In a robot gripper, a sheet carrying the valves is screwed to the top plate along one edge only. Sliding nuts stand up from the plate beneath that sheet. This part lifts the sheet clear of them.

- Two M6 screws, 67 mm apart, pass through sheet and spacer into the plate. The datum is the midpoint between them.
- The nuts stand 7 mm above the plate. Their nearest flank runs parallel to the line of the screws, 19 mm from it.
- On the other side the plate ends 31 mm from that line.
- Sheet and valves overhang toward the nuts, and tip the joint with about 2 N m at twice their weight.
- 100 a year.

Only a flat, solid distance piece is needed, so I saw it from 20 x 8 mm flat bar of 6061 and drill two 6.6 mm holes. Nothing else is machined.

The 8 mm thickness leaves 1 mm over the nuts. A taller bar would only use up height under the valves.

One bar is better than two loose sleeves because the joint must resist tipping. It bears 10 mm to each side of the screws, so 2 N m adds about 2 / 0.010 = 200 N, shared by two M6 screws. Its inner edge still stands 9 mm clear of the nuts. The 90 mm length reaches 11.5 mm past each screw, which supports the sheet beyond them.

The part in build123d (millimetres):

```python
"""Valve spacer. It lifts the valve plate over the slide studs."""

from build123d import *

CLEAR = {3: 3.4, 4: 4.5, 5: 5.5, 6: 6.6, 8: 9, 10: 11}
OPTION_HOLES = [(x, y) for x in (-109, 109) for y in (-200, -133, 133, 200)]
SPACER = (20, 90, 8)
SHELF_SCREWS = [(x, y) for x, y in OPTION_HOLES if x > 0 > y]
SPACER_AT = (SHELF_SCREWS[0][0], (SHELF_SCREWS[0][1] + SHELF_SCREWS[1][1]) / 2)
LOW = (Align.CENTER, Align.CENTER, Align.MIN)
SPACER_HOLES = [(0, y - SPACER_AT[1]) for _, y in SHELF_SCREWS]

with BuildPart() as bar:
    Box(*SPACER, align=LOW)
    with Locations(*SPACER_HOLES):
        Hole(CLEAR[6] / 2)

result = bar.part
```
